Design the cap that holds the front bearings in a 6,000 rpm milling spindle and keeps coolant and chips out. 600 a year. Positions run from the housing's front face, angles clockwise from its air outlet, seen from the nose.

- Housing: bore 95 mm, face 119.9 mm across. The 5 mm air outlet lies on a 107 mm circle, with plugged oil drillings at 45° and 225°.
- Bearing outer rings: about 13 mm inside, differing from unit to unit. Nip them by 0.02 mm.
- Shaft nose: 75 mm across, from 29 mm outside to 3 mm inside. A ring 87.4 mm across follows, to 12 mm inside.
- Housing sleeve behind the cap: 130 mm across.
- Tool release can push the bearings outward with 16 kN.
- Air: 2 bar, at most 60 l/min. Nothing may rub on the shaft.
- The cap must come off for bearing changes.
- Room: 145 mm across.

With rubbing seals ruled out, air does the sealing. A 1.5 mm jet, sealed to the housing's outlet by an O-ring, feeds a ring chamber. I estimate 50 l/min, to be tested. The air leaves along the nose through a 0.3 mm gap. The gap inward is only 0.2 mm, so less goes that way, and a second groove with two 4 mm drains catches what does. Behind it, an 88 mm bore runs 0.3 mm clear of the shaft's ring.

The cap is turned from C45 and chrome-plated against coolant. Its 94.96 mm spigot centres it and presses on the outer rings. The spigot is ground to each housing's measured depth, nominally 13.02 mm, which gives the nip. Bearings come under their nominal width, so the rings lie deeper than 13 mm. With rings 13.45 mm deep, a 13.02 mm spigot would stop 0.43 mm short and leave them loose. So the spigot is drawn as it is turned, 0.45 mm longer, at 13.47 mm, which still nips rings at that depth by 0.02 mm. The chamfers at its end are 0.45 mm deeper too, so that grinding doesn't remove them.

Eight M5 screws share the 16 kN, 2 kN each. The jet, the drains, two jacking holes and a pin hole lie midway between them. The pin lines the jet up with the air outlet. The rim is 130 mm, flush with the sleeve.

The model, in CadQuery:

```python
"""Front cap. It clamps the front outer rings and blows the air curtain along the nose. A drained groove lies between curtain and bearings.

Z runs inward from the shaft's nose face, so the housing's front face is at Z = 29. Angles run clockwise seen from the nose, with the air outlet at 135 degrees.
"""

import math
import cadquery as cq

EDGE = 0.5
GAP, CLOSE_GAP = 0.3, 0.2  # radial gaps of the labyrinths, and behind the air curtain
SLIP = 0.04  # play of spigots and sliding fits
CORE = {4: 3.3, 5: 4.2, 6: 5, 8: 6.8}  # tap drills
SCREW = 5
SCREW_HOLE = 5.5
COUNTERBORE_D = 9.5
COUNTERBORE_H = 6
SEAT_D = 95
RING_L, RING_BORE_D = 10, 88  # labyrinth rings and the bores that they run in
NOSE_D = 75
CAP_FACE_D = 124
SLEEVE_D = 130
CAP_Z = 12
CAP_BEVEL_Z = 22
HOUSING_Z = 29
SHOULDER_Z = 32
FRONT_PAIR_Z = SHOULDER_Z + RING_L
SCREW_CIRCLE, CAP_ANGLES, CAP_JACK_ANGLES = 107, [22.5 + 45 * k for k in range(8)], (90, 270)
AIR_ANGLE = 135
AIR_Z, AIR_JET, AIR_PLUG, AIR_PLUG_L = 17, 1.5, 4, 5
AIR_RECESS_D = 8.2
AIR_RECESS_H = 1.15
DRAIN_D, DRAIN_Z, DRAIN_ANGLES = 4, 25.5, (180, 225)
AIR_CHAMBER, DRAIN_GROOVE = ((NOSE_D + 10, z - DRAIN_D / 2, z + DRAIN_D / 2) for z in (AIR_Z, DRAIN_Z))
CAP_PIN_OUT = 4
CAP_PIN_HOLE = 3.6
CAP_PIN_ANGLE = 45


def chamfered(points):
    """A closed contour with its chamfers cut."""
    result = []
    for k, (d, z, *edge) in enumerate(points):
        for d1, z1, *_ in (points[k - 1], points[(k + 1) % len(points)]) if edge else ():
            share = edge[0] / math.hypot((d1 - d) / 2, z1 - z)
            result.append((d + (d1 - d) * share, z + (z1 - z) * share))
        if not edge:
            result.append((d, z))
    return result


def on_circle(circle, z, angles):
    """A workplane at height z with points on a circle about the axis."""
    points = [
        (circle / 2 * math.cos(math.radians(a)), circle / 2 * math.sin(math.radians(a)))
        for a in angles
    ]
    return cq.Workplane("XY", origin=(0, 0, z)).pushPoints(points)


def radial(d, z, angle):
    """A workplane that looks outward from the axis."""
    x, y = math.cos(math.radians(angle)), math.sin(math.radians(angle))
    return cq.Workplane(cq.Plane(origin=(d / 2 * x, d / 2 * y, z), xDir=(0, 0, -1), normal=(x, y, 0)))


SPIGOT_SPARE = 0.45  # grinding stock, as the bearings are under their nominal width; the end's chamfers are deeper by it
SPIGOT_END_Z = FRONT_PAIR_Z + 0.02 + SPIGOT_SPARE  # as turned; then ground to the measured depth, so that it nips the outer rings
CAP_OUT = [(CAP_FACE_D, CAP_Z), (SLEEVE_D, CAP_BEVEL_Z), (SLEEVE_D, HOUSING_Z, 0.3), (SEAT_D - SLIP, HOUSING_Z), (SEAT_D - SLIP, SPIGOT_END_Z, EDGE + SPIGOT_SPARE)]
CAP_IN = [
    (NOSE_D + 2 * GAP, CAP_Z, EDGE), (NOSE_D + 2 * GAP, AIR_Z), (NOSE_D + 2 * CLOSE_GAP, AIR_Z), (NOSE_D + 2 * CLOSE_GAP, SHOULDER_Z - 0.5, 0.3),
    (RING_BORE_D, SHOULDER_Z - 0.5), (RING_BORE_D, SPIGOT_END_Z, 0.3 + SPIGOT_SPARE)]
SPIGOT_RELIEF = (SEAT_D - 1, HOUSING_Z, HOUSING_Z + 3)
AIR_FEED_D = CAP_FACE_D + (SLEEVE_D - CAP_FACE_D) * (AIR_Z - CAP_Z) / (CAP_BEVEL_Z - CAP_Z)  # on the bevel

cap = (
    cq.Workplane("XZ")
    .polyline([(d / 2, z) for d, z in chamfered(CAP_IN[::-1] + CAP_OUT)])
    .close()
    .revolve(360, (0, 0), (0, 1))
)

# grooves
d, start, end = SPIGOT_RELIEF
cap = cap.cut(cq.Workplane("XY", origin=(0, 0, start)).circle(SLEEVE_D / 2).circle(d / 2).extrude(end - start))
for d, start, end in (AIR_CHAMBER, DRAIN_GROOVE):
    cap = cap.cut(cq.Workplane("XY", origin=(0, 0, start)).circle(d / 2).extrude(end - start))

# screws and jacking threads, from the front face
cap = (
    cap.cut(on_circle(SCREW_CIRCLE, CAP_Z, CAP_ANGLES).circle(SCREW_HOLE / 2).extrude(HOUSING_Z - CAP_Z))
    .cut(on_circle(SCREW_CIRCLE, CAP_Z, CAP_ANGLES).circle(COUNTERBORE_D / 2).extrude(COUNTERBORE_H))
    .cut(on_circle(SCREW_CIRCLE, CAP_Z, CAP_JACK_ANGLES).circle(SCREW / 2).extrude(HOUSING_Z - CAP_Z))
)

# pin and air inlet, from the housing face
cap = (
    cap.cut(on_circle(SCREW_CIRCLE, HOUSING_Z, [CAP_PIN_ANGLE]).circle(CAP_PIN_HOLE / 2).extrude(-(CAP_PIN_OUT + 1)))
    .cut(on_circle(SCREW_CIRCLE, HOUSING_Z, [AIR_ANGLE]).circle(AIR_RECESS_D / 2).extrude(-AIR_RECESS_H))
    .cut(on_circle(SCREW_CIRCLE, HOUSING_Z, [AIR_ANGLE]).circle(AIR_JET / 2).extrude(-(HOUSING_Z - AIR_Z)))
)

# air feed and drains, from the rim
cap = (
    cap.cut(radial(AIR_FEED_D, AIR_Z, AIR_ANGLE).circle(AIR_PLUG / 2).extrude(AIR_PLUG_L + 2, both=True))
    .cut(radial(AIR_FEED_D, AIR_Z, AIR_ANGLE).circle(CORE[AIR_PLUG] / 2).extrude(-(AIR_FEED_D - NOSE_D) / 2))
)
for a in DRAIN_ANGLES:
    cap = cap.cut(radial(SLEEVE_D, DRAIN_Z, a).circle(DRAIN_D / 2).extrude(-(SLEEVE_D - NOSE_D) / 2))

result = cap
```
